Posts are needed to hold a battery shelf 18 mm above the base of a racing quadcopter. There are six in each craft, so 1,800 a year.

Take the post's foot as the datum. An M3 screw comes up through the base and reaches 6 mm into the post. From the top, an M3 screw or stud reaches in by up to 6.5 mm. Both get loosened and tightened in repairs, and the post must be held still meanwhile.

All six must match in height, or the shelf is pulled out of flat. The shelf presses down with 25 N in all; assume that one post may take the whole of it. Crashes add sideways knocks.

On two of the posts a plastic bracket with a round 6 mm bore slides down from above, at any angle of the post. Its sleeves cover these posts from 0.2 mm above the foot to the top.

A hexagon gives a spanner its grip. Bar 5 mm across flats measures 5.77 mm over the corners, so it still passes the 6 mm bore at any angle.

On the two posts in the bracket, though, no spanner reaches the hexagon: the sleeves leave only 0.2 mm bare, and the post can turn in the round bore. So the bracket's designer is asked to shorten the sleeves by 3.8 mm from below, to start 4 mm above the foot. The post's lower hexagon, 4 mm high, then lies free for a spanner thinner than that. The cable tie that draws the bracket up against the shelf keeps the sleeves clear of it; while the tie is off, the bracket is lifted by hand.

The post is turned from 6061-T6 bar and anodised black. It is 18 mm long, held to 0.03 mm so that the shelf lies flat. Each end keeps 4 mm of hexagon. Between them the bar is turned down to a 4.5 mm waist through 2 mm ramps, which saves a little mass.

A 2.5 mm hole runs right through and is tapped M3 for 7.5 mm from each end, 1 mm more than the longest screw needs. The thread reaches into the waist, where the wall is thinnest at 0.75 mm. That ring has 8.8 mm² of metal, so 25 N gives only 3 MPa. The rest is there for crashes. Screw tension hardly reaches the waist: it squeezes the post only between the thread and the clamped plate, and the longest screw ends 0.5 mm inside the waist.

The model, in build123d:

```python
"""Deck standoff."""

import math
from build123d import *

DECK_CLEAR = 18
DECK_STANDOFF = (DECK_CLEAR, 5, 4.5, 4, 7.5)
WAIST_RAMP = 2
M3_CORE = 2.5
UP = (Align.CENTER, Align.CENTER, Align.MIN)


def section(points):
    """A half section of (radius, height) points, to revolve about z."""
    with BuildSketch(Plane.XZ) as shape:
        Polygon(*points, align=None)
    return shape.sketch


def standoff_profile(length, flats, waist, end, thread):
    """The turned outline (radius, height) from the foot up; it chamfers the hexagon's ends and cuts the waist."""
    corner = flats / math.sqrt(3) + 0.05
    lower = [(flats / 2 - 0.1, 0), (corner, corner - flats / 2 + 0.1), (corner, end), (waist / 2, end + WAIST_RAMP)]
    return lower + [(r, length - z) for r, z in reversed(lower)]


def standoff(length, flats, waist, end, thread):
    with BuildPart() as post:
        with BuildSketch():
            RegularPolygon(flats / 2, 6, major_radius=False)
        extrude(amount=length)
        revolve(section([(0, 0), *standoff_profile(length, flats, waist, end, thread), (0, length)]), Axis.Z, mode=Mode.INTERSECT)
        Cylinder(M3_CORE / 2, length, align=UP, mode=Mode.SUBTRACT)
        with Locations(Plane.XY, Plane((0, 0, length), z_dir=(0, 0, -1))):
            Cylinder(1.5, thread or length, align=UP, mode=Mode.SUBTRACT)  # M3
    return post.part


result = standoff(*DECK_STANDOFF)
```
